- Turns the chuck of a welding positioner at up to 8 rpm; a 60.3 mm pipe passes through it.
- Datum: front end face; distances run backward.
- Front: a faceplate with a 100 mm recess, 8 mm deep, held by six M6 screws on an 82 mm circle, which enter 11 mm.
- Front bearing 85 x 120 x 18, from 20 to 38 mm. Rear bearing 80 x 110 x 16, from 150 to 166 mm. A loose spacer tube, 86 mm inside, fits between them.
- Sprocket, 80 mm bore, from 166 to 194 mm, with a key 8 x 7 x 20.
- Locknut M80 x 2, 18 mm wide, behind the sprocket; it clamps the whole row.
- Both bearings go on from the rear.
- Loads: 540 N across, 187 mm in front of the datum; 1,080 N along the axis; 75 N m of torque.
- 600 a year.

The pipe decides the size, not the load. With a 65 mm bore, bending at the front bearing is 540 N x 216 mm / 39,700 mm³ = 3 MPa. C45 hollow bar saves boring out a solid one.

From the front come a 99.9 mm nose, 18 mm long, that enters the faceplate, then a 92 mm shoulder for the front inner ring. The nose is thick enough for six blind M6 threads, 13 mm deep.

Behind that each diameter lets the next part pass: 85.01 mm at the front seat, an 84.5 mm waist, 80.01 mm at the rear seat, 79.97 mm under the sprocket, and a thread crest of 79.98 mm. So each bearing is pressed only over its own seat. Both seats are turned in one chucking with the nose and ground to k5.

The keyway is 4 mm deep and leaves 3.5 mm of wall. The key bears with 1,875 N / (12 x 3) = 52 MPa. A relief ends the thread under the sprocket, so the nut can clamp fully. Total length is 215 mm.

The model, in OpenSCAD:

```openscad
// Spindle. The nose face lies on z = 0.

$fn = 192;
eps = 0.01;

BEARING_D = 80;
BORE = 65;
NOSE_D = 100;
NOSE_L = 18;
STEP_D = 92;
STEP_L = 2;
SPINDLE_L = 215;
// k5 under the bearings
FRONT_SEAT_D = 85.01;
SEAT_D = 80.01;
SEAT_L = 20;
WAIST_D = 84.5;
HUB_SEAT_D = 79.97;
NUT_M = 80;
NUT_CREST = 79.98;
NUT_THREAD = 22;
NUT_NECK = [77, 4];  // diameter, length
NOSE_PCD = 82;
NOSE_M = 6;
NOSE_SCREWS = 6;
NOSE_TAP = 13;
NOSE_DRILL = 15.5;
PLATE_X = 100;
PLATE_RECESS = 8;
PILOT_PLAY = 0.1;
SPROCKET_X = -86;
SPROCKET_L = 28;
BIG_KEY = [8, 7, 20, 4];  // width, height, length, depth in the shaft
PITCH = 1;  // M6

NOSE_X = PLATE_X + PLATE_RECESS;
REAR_BEARING_X = SPROCKET_X + SPROCKET_L;
BIG_KEY_Z = REAR_BEARING_X - NOSE_X - BIG_KEY[2] / 2 - 1.5;
SHOULDER_Z = -NOSE_L - STEP_L;
REAR_SEAT_Z = REAR_BEARING_X - NOSE_X;
NECK_Z = NUT_THREAD - SPINDLE_L;
NOSE_R = (NOSE_D - PILOT_PLAY) / 2;
SPINDLE_BODY = [
    [NUT_M / 2 - 1.5, -SPINDLE_L],
    [NUT_CREST / 2, 1.5 - SPINDLE_L],
    [NUT_CREST / 2, NECK_Z],
    [HUB_SEAT_D / 2, NECK_Z + NUT_NECK[1]],
    [HUB_SEAT_D / 2, REAR_SEAT_Z - 0.5],
    [SEAT_D / 2, REAR_SEAT_Z],
    [SEAT_D / 2, REAR_SEAT_Z + SEAT_L],
    [WAIST_D / 2 - 1, REAR_SEAT_Z + SEAT_L],
    [WAIST_D / 2, REAR_SEAT_Z + SEAT_L + 1],
    [WAIST_D / 2, SHOULDER_Z - SEAT_L - 1],
    [FRONT_SEAT_D / 2, SHOULDER_Z - SEAT_L],
    [FRONT_SEAT_D / 2, SHOULDER_Z],
    [STEP_D / 2, SHOULDER_Z],
    [STEP_D / 2, -NOSE_L],
    [NOSE_R, -NOSE_L],
    [NOSE_R, -1]
];
SPINDLE_NOSE = [NOSE_R - 1, 0];

// The room of a blind tapped hole, down from z = 0.
module tapped(m, depth, drilled) {
    core = (m - PITCH) / 2;
    rotate_extrude()
        polygon([
            [0, eps], [m / 2, eps], [m / 2, -depth], [core, -depth],
            [core, -drilled], [0, -drilled - 0.6 * core]
        ]);
}

// The room of a thread's undercut, as a half profile.
module relief(m, neck, z) {
    translate([neck[0] / 2, z])
        square([(m + 1 - neck[0]) / 2, neck[1]]);
}

module make_key(width, height, length) {
    rotate([90, 0, 90])
        linear_extrude(height)
            hull()
                for (side = [-1, 1])
                    translate([0, side * (length - width) / 2])
                        circle(d = width);
}

// A key in its keyway, on the +x side of a shaft.
module keyed(key, diameter) {
    translate([diameter / 2 - key[3], 0, 0])
        make_key(key[0], key[1], key[2]);
}

module spindle() {
    difference() {
        rotate_extrude()
            difference() {
                polygon(concat(
                    [[BORE / 2, -SPINDLE_L]],
                    SPINDLE_BODY,
                    [SPINDLE_NOSE, [BORE / 2, 0]]
                ));
                relief(NUT_M, NUT_NECK, NECK_Z);
            }
        for (k = [0 : NOSE_SCREWS - 1])
            rotate([0, 0, 360 * k / NOSE_SCREWS])
                translate([NOSE_PCD / 2, 0, 0])
                    tapped(NOSE_M, NOSE_TAP, NOSE_DRILL);
        translate([0, 0, BIG_KEY_Z])
            keyed(BIG_KEY, BEARING_D);
    }
}

spindle();
```
